The jaw half of a toy robot's head turns on the body's neck and carries the inner parts. Origin: neck axis at the collar's top; x rearward, z up, mm.

- Neck post: 11.8 diameter at its top, for a 12 bore, two sprung fingers with 0.7 barbs catching at z 9.35. A stop lug behind it spans ±10°, radius 8 to 11.2, height 5.4. The head must turn 45° each way.
- Upper shell: meets at z 24. Its four 3 mm push-fit sockets open at z 33, at x −2 and 18, y ±25. It has half pipes, 14 wide, at y ±24.2.
- Ear rings from y ±33.8, axis x 8.3, z 24: bore 21.15, flats ±8.7, seat 3.7 thick.
- Visor: 57.6 wide, 1.6 thick, z 16 to 38.
- Two lights: flange backs at x −4, y ±14, z 28.
- Microphone: 6 × 2.7, base at (11.5, −9, 8.6), facing down.
- Four 1.3 mm wires leave at the rear.
- 60,000 a year.

Nearly everything here stands on the floor of an open bowl, so an ABS shell with a 1.8 mm wall, parted at the seam, moulds it in one piece.

The neck sleeve is 9 mm tall with a wall of about 1.6 mm. The post's barbs snap out just above it. Around it runs a skirt with a 110° gap; less the lug's 20°, that leaves the 45° each way, and a rib backs each end of the gap.

Four pegs rise to the upper shell's sockets. They only locate it. The ear rings do the holding: half of each boss is moulded here, with flats against turning and 0.45 mm barbs behind the ring's seat.

Ribs trap the visor's edge. One more stands 0.15 mm behind each light's flange, so a loose light cannot back out. The microphone pushes into a round pocket with a 2 mm sound hole, and a 9 mm slot at the rear lets the wires out.

The part in CadQuery (millimetres):

```python
"""Lower head, in the whole robot's frame: the neck's axis is at x = -4 and the collar's top at z = 110."""

import math
from functools import cache
import cadquery as cq

FAIR = "fair"
WALL = 1.8
THIN_WALL = 1.5
RIB = 1.1
DRAFT = 1.0
RIB_DRAFT = 0.6
PRESS = 0.08
PLAY = 0.15
COLLAR_TOP = 110
NECK_X = -4
NECK_D = 12
NECK_H = 9
NECK_SWING = 45
NECK_LUG = 10
SEAM_Z, HEAD_Y, FACE_X, FACE_BULGE = 134, 33.2, -18, 3
HOOD_BACK = 37.5
EXHAUST_Y, EXHAUST_W, EXHAUST_H, EXHAUST_END = 24.2, 14, 4.6, 39.2
JAW = [(SEAM_Z, FACE_X, HOOD_BACK, HEAD_Y), (128.3, -17.8, 34, 33), (122.4, -17.6, 27, 32.7), (121.3, -16, 24.5, 31), (116.5, -14.5, 12, 14)]  # z, front, back, half width
CHEEK = [(-17.6, SEAM_Z), (-21.2, 129.8), (-17.8, 123.2), (-13, 123.2), (-13, SEAM_Z)]
JAW_STRIP = [(21, SEAM_Z), (21, 128.4), (31, 128.8), (37, SEAM_Z)]
EAR_X, EAR_BOSS_D, EAR_FLAT, EAR_Y = 4.3, 21, 8.6, 39
EAR_D = 35
EAR_FOOT = 33.8
EAR_SEAT = 3.7
EAR_BAND, EAR_STEP = 4.4, 0.3  # the face of the boss stands highest beside the seam
EAR_BARB, EAR_BARB_W = 0.45, 2.6  # on the flats of the boss
VISOR_Y = 28.8
VISOR_Z = (126, 148)
VISOR_T = 1.6
VISOR_LAP = 2
EYE_X = -9
EYE_Y = 14
EYE_Z = 138
LED_FLANGE = 1
MIC_AT = (7.5, -9, 118.6)
MIC_D = 6
MIC_H = 2.7
HEAD_PEGS, HEAD_PEG_D = [(-6, 25), (-6, -25), (14, 25), (14, -25)], 3


def slope(degrees):
    return math.tan(math.radians(degrees))


def spot(axis, w, u, v):
    """The point (u, v) of a section that lies across an axis at w."""
    return cq.Vector({"x": (w, u, v), "y": (u, w, v), "z": (u, v, w)}[axis])


def box(u0, u1, v0, v1, *radius):
    return [(u0, v0, *radius), (u1, v0, *radius), (u1, v1, *radius), (u0, v1, *radius)]


def grown(points, by):
    """An outline moved outward, or inward if by is negative."""
    flat = [cq.Vector(*p[:2]) for p in points]
    way = math.copysign(1, sum(a.cross(b).z for a, b in zip(flat, flat[1:] + flat[:1])))
    out = []
    for i, p in enumerate(points):
        come, go = (flat[i] - flat[i - 1]).normalized(), (flat[(i + 1) % len(flat)] - flat[i]).normalized()
        normal = cq.Vector(come.y + go.y, -come.x - go.x) * way
        moved = flat[i] + (normal.normalized() if FAIR in p else normal * (1 / (1 + come.dot(go)))) * by
        rest = p[2:] if FAIR in p or len(p) == 2 else (max(p[2] + by * math.copysign(1, come.cross(go).z * way), 0.3),)
        out.append((moved.x, moved.y, *rest))
    return out


def outline(axis, w, points):
    """The closed wire of an outline, across an axis at w."""
    at = [spot(axis, w, *p[:2]) for p in points]
    corners, count = {}, len(points)
    for i, p in enumerate(points):
        if len(p) == 2:
            corners[i] = [at[i]]
        elif FAIR not in p:
            back, on = at[i - 1] - at[i], at[(i + 1) % count] - at[i]
            half = back.getAngle(on) / 2
            cut = min(p[2] / math.tan(half), 0.47 * back.Length, 0.47 * on.Length)
            middle = (back.normalized() + on.normalized()).normalized() * (cut * (1 - math.sin(half)) / math.cos(half))
            corners[i] = [at[i] + back.normalized() * cut, at[i] + middle, at[i] + on.normalized() * cut]
    edges, marks = [], list(corners)
    for i, j in zip(marks, marks[1:] + [marks[0] + count]):
        if len(corners[i]) == 3:
            edges.append(cq.Edge.makeThreePointArc(*corners[i]))
        run = [corners[i][-1], *(at[k % count] for k in range(i + 1, j)), corners[j % count][0]]
        if len(run) == 2:
            edges.append(cq.Edge.makeLine(*run))
        elif len(run) == 3:
            edges.append(cq.Edge.makeThreePointArc(*run))
        else:
            edges.append(cq.Edge.makeSpline(run))
    return cq.Wire.assembleEdges(edges)


def lofted(axis, sections):
    """A solid through outlines, each given as (w, points)."""
    return cq.Workplane(obj=cq.Solid.makeLoft([outline(axis, w, points) for w, points in sections], True))


def drafted(axis, points, root, tip, draft=DRAFT, true_at=None):
    """A prism that narrows from its root to its tip; the outline holds at the tip, or at true_at."""
    lean = slope(draft) * math.copysign(1, tip - root)
    return lofted(axis, [(w, grown(points, ((tip if true_at is None else true_at) - w) * lean)) for w in (root, tip)])


def post(x, y, d, root, tip, draft=RIB_DRAFT):
    """A round upright post, d across at its tip."""
    high = abs(tip - root)
    way = cq.Vector(0, 0, math.copysign(1, tip - root))
    return cq.Workplane(obj=cq.Solid.makeCone(d / 2 + high * slope(draft), d / 2, high, cq.Vector(x, y, root), way))


def peg(x, y, d, root, tip):
    """A drafted peg with a lead-in, d across at its root."""
    shoulder = tip - math.copysign(0.7, tip - root)
    thin = d - 2 * abs(shoulder - root) * slope(RIB_DRAFT)
    return post(x, y, thin, root, shoulder).union(post(x, y, thin - 1.4 * slope(30), shoulder, tip, 30))


def turned(points, start=0, angle=360):
    """An outline of (radius, z) turned about the neck's axis."""
    return (
        cq.Workplane("XZ", origin=(NECK_X, 0, 0))
        .polyline(points)
        .close()
        .revolve(angle, (0, 0), (0, 1))
        .rotate((NECK_X, 0, 0), (NECK_X, 0, 1), start)
    )


def pair(shape):
    return shape.mirror("XZ", union=True)


def lower_pair(shape):
    """The lower halves, right and left, of a shape given by its upper right half."""
    return pair(shape.mirror("XY", (0, 0, SEAM_Z)))


def head_plan(front, back, half, corner=1.5):
    return [(front, -half), (back, -half, corner), (back, half, corner), (front, half), (front - FACE_BULGE * half / HEAD_Y, 0, FAIR)]


def arch(half, high):
    return [(-half, SEAM_Z - 3), (half, SEAM_Z - 3), (half - 0.1, SEAM_Z), (half * 0.74, SEAM_Z + high * 0.68, FAIR), (0, SEAM_Z + high, FAIR), (-half * 0.74, SEAM_Z + high * 0.68, FAIR), (0.1 - half, SEAM_Z)]


def above(z):
    return cq.Workplane("XY", origin=(0, 0, z)).box(200, 200, 60, centered=(True, True, False))


def ear_boss(wall=0.0):
    """The upper half of the right boss that the earpiece snaps over."""
    r, end = EAR_BOSS_D / 2 - wall, EAR_Y - 0.05
    side = [(r, HEAD_Y - 5), (r, EAR_Y + 1)] if wall else [(r + 1.3, HEAD_Y - 5), (r + 1.3, EAR_FOOT - 0.05), (r, EAR_FOOT - 0.05), (r, EAR_Y - 0.6), (r - 0.4, EAR_Y)]
    barrel = (
        cq.Workplane("XY", origin=(EAR_X, 0, SEAM_Z))
        .polyline([(0, HEAD_Y - 5), *side, (0, side[-1][1])])
        .close()
        .revolve(360, (0, 0), (0, 1))
    )
    boss = barrel.intersect(drafted("z", box(EAR_X - EAR_FLAT + wall, EAR_X + EAR_FLAT - wall, 0, end - wall), SEAM_Z - bool(wall), SEAM_Z + 12, DRAFT, SEAM_Z))
    if wall:
        return boss
    boss = boss.cut(drafted("z", box(EAR_X - EAR_D, EAR_X + EAR_D, end - EAR_STEP - 0.1, end + 2), SEAM_Z + 12, SEAM_Z + EAR_BAND))
    catch = EAR_FOOT + EAR_SEAT + 0.1
    barb = [(EAR_FLAT - 1, catch), (EAR_FLAT + EAR_BARB, catch), (EAR_FLAT - 0.1, end - 0.1), (EAR_FLAT - 1, end - 0.1)]
    for way in (1, -1):
        boss = boss.union(drafted("z", [(EAR_X + way * x, y) for x, y in barb], SEAM_Z, SEAM_Z + EAR_BARB_W / 2, 0))
    return boss


def exhaust(wall=0.0):
    """The upper half of the right pipe."""
    pipe = drafted("x", arch(EXHAUST_W / 2 - wall, EXHAUST_H - wall), 28, EXHAUST_END + 2 * wall, 0).translate((0, EXHAUST_Y, 0))
    return pipe.intersect(above(SEAM_Z - 1) if wall else drafted("z", box(20, EXHAUST_END, 0, 40), SEAM_Z, SEAM_Z + 8, 3, SEAM_Z))


def exhaust_mouth():
    return exhaust(1.2).intersect(drafted("z", box(HOOD_BACK - 0.4, 50, 0, 40), SEAM_Z - 2, SEAM_Z + 8, 2, SEAM_Z))


def visor_window():
    return drafted("x", box(VISOR_LAP - VISOR_Y, VISOR_Y - VISOR_LAP, VISOR_Z[0] + VISOR_LAP, VISOR_Z[1] - VISOR_LAP, 6), -26, -14, 0)


def visor_ribs(root):
    back = FACE_X + WALL + VISOR_T + 0.05
    return pair(drafted("z", box(back, back + RIB + 0.3, VISOR_Y - 2.5, HEAD_Y - 1.6), root, SEAM_Z, RIB_DRAFT, root))


def visor_seats(root, edge):
    return pair(drafted("z", box(FACE_X - 3, FACE_X + 4, 20, 20 + RIB), root, edge, RIB_DRAFT))


@cache
def jaw_form(wall=0.0):
    """The lower shell's outer form, or with a wall the room inside it."""
    rise = [1, wall * 0.3, wall * 0.6, wall * 0.9, wall] if wall else [0] * len(JAW)
    inset = [wall, wall, wall, wall * 0.6, wall * 0.3]
    return lofted("z", [(z + up, grown(head_plan(front, back, half), -by)) for (z, front, back, half), up, by in zip(JAW, rise, inset)])


def lead_slot():
    return drafted("z", box(HOOD_BACK - 7, HOOD_BACK + 2, -4.5, 4.5), SEAM_Z + 1, SEAM_Z - 2.2, 3)


r = NECK_D / 2
foot, floor = COLLAR_TOP + 0.1, JAW[-1][0] + 0.5
outside = above(110).cut(jaw_form(WALL / 2)).cut(above(SEAM_Z))

cheek = drafted("y", CHEEK, HEAD_Y - 4, HEAD_Y + 1, 0).intersect(
    drafted("z", box(-30, 60, HEAD_Y - 1.9, HEAD_Y + 0.05), SEAM_Z, 120, DRAFT, SEAM_Z)
)
strip = drafted("y", JAW_STRIP, HEAD_Y - 1.2, HEAD_Y + 1, 0).intersect(
    drafted("z", box(-30, 60, 25, HEAD_Y + 0.4), SEAM_Z, 120, DRAFT, SEAM_Z)
)
shell = (
    jaw_form()
    .union(pair(cheek))
    .union(pair(strip))
    .union(lower_pair(exhaust()))
    .union(lower_pair(ear_boss()))
    .cut(jaw_form(WALL))
    .cut(lower_pair(ear_boss(THIN_WALL)))
    .cut(lower_pair(exhaust_mouth()))
    .cut(lead_slot())
)

# Face opening, visor seat, neck sleeve with its stops, pegs, ribs behind the lights and microphone pocket
shell = shell.cut(visor_window())
for ribs in (visor_ribs(120), visor_seats(118, VISOR_Z[0] - 0.1)):
    shell = shell.union(ribs.intersect(jaw_form(WALL / 3)))

for z in (foot, foot + NECK_H):
    shell = shell.union(post(NECK_X, 0, NECK_D + 3.2, floor, z))
skirt = [(r + 3.45, foot + 0.3), (r + 4.75, foot + 0.3), (r + 4.9, floor + 0.5), (r + 3.3, floor + 0.5)]
stop = (
    drafted("z", box(r + 1, r + 4.4, 0.05, RIB + 0.1), floor + 0.4, foot + 0.5, RIB_DRAFT)
    .rotate((0, 0, 0), (0, 0, 1), NECK_SWING + NECK_LUG)
    .translate((NECK_X, 0, 0))
)
bore = [(0, foot - 1), (r + 0.6, foot - 1), (r + 0.6, foot), (r + 0.1, foot + 0.8), (r, foot + NECK_H + 0.1), (0, foot + NECK_H + 0.1)]
shell = (
    shell.union(turned(skirt, NECK_SWING + NECK_LUG, 360 - 2 * (NECK_SWING + NECK_LUG)))
    .union(pair(stop))
    .cut(turned(bore))
)

for x, y in HEAD_PEGS:
    shell = shell.union(post(x, y, HEAD_PEG_D + 0.3, 118, 142.8).cut(outside))
    shell = shell.union(peg(x, y, HEAD_PEG_D, 142.8, 147.9))

behind = EYE_X + LED_FLANGE + PLAY
light_rib = drafted("z", box(behind, behind + 2.8, EYE_Y - RIB / 2, EYE_Y + RIB / 2), floor, EYE_Z - 1.8, RIB_DRAFT)
shell = shell.union(pair(light_rib.cut(outside)))

x, y, z = MIC_AT
shell = (
    shell.union(post(x, y, MIC_D + 2.6, floor + 0.5, z + MIC_H - 0.2))
    .cut(cq.Workplane("XY", origin=(x, y, z)).circle((MIC_D - PRESS) / 2).extrude(MIC_H + 1))
    .cut(cq.Workplane("XY", origin=(x, y, floor - 2)).circle(1).extrude(z + 0.1 - (floor - 2)))
)

result = shell
```
